A wheel arm has a post with a pair of flat steel springs fixed across each end. I need the outermost piece of that joint, which spreads the screws' force over the spring; 16 a year.

The post's end is 114 × 57 mm, and the springs, 2 mm thick and 114 wide, cover it completely. They leave over one long edge, toward the wheel. Eight M6 cap screws pass through everything into the post. Measured from the centre of its end, five lie 17 mm out on the side away from the wheel, at a pitch of 23 mm. Three lie 17 mm toward the wheel, at a pitch of 46.

The wheel carries 405 N, which bends each spring with up to 12.5 N m at the edge of the post. The arm works just above sandy ground.

A spring held only under screw heads would lift between them and bend at the holes. This plate covers the whole end of the post, 114 × 57 mm, so the spring is held up to the edge where it starts to bend.

It is laser cut from 4 mm 6061-T6, outline and holes together, and needs no machining. The eight holes are 6.6 mm, for M6 with clearance, since the threads in the post set the position. At least 7.7 mm of metal remains between a hole and the nearest edge.

The pattern is symmetrical from left to right, so either face may lie up and one plate fits both ends of the post. Tumbling takes off the burrs that would mark the spring, and paint protects the surface.

The part in CadQuery (millimetres):

```python
"""Clamp plate."""

import cadquery as cq

ARM_W = 114
ARM_POST_T = 57
CLAMP_T = 4
ARM_PITCH = 23
ARM_ROWS = 34
CLEAR = {3: 3.4, 4: 4.5, 5: 5.5, 6: 6.6, 8: 9}


def arm_row(y, count=5):
    return [((i - (count - 1) / 2) * ARM_PITCH, y) for i in range(count)]


def post_rows(y):
    return arm_row(y - ARM_ROWS / 2) + arm_row(y + ARM_ROWS / 2)[::2]


plate = (
    cq.Workplane("XY")
    .box(ARM_W, ARM_POST_T, CLAMP_T, centered=(True, True, False))
    .faces(">Z")
    .workplane()
    .pushPoints(post_rows(0))
    .hole(CLEAR[6])
)

result = plate
```
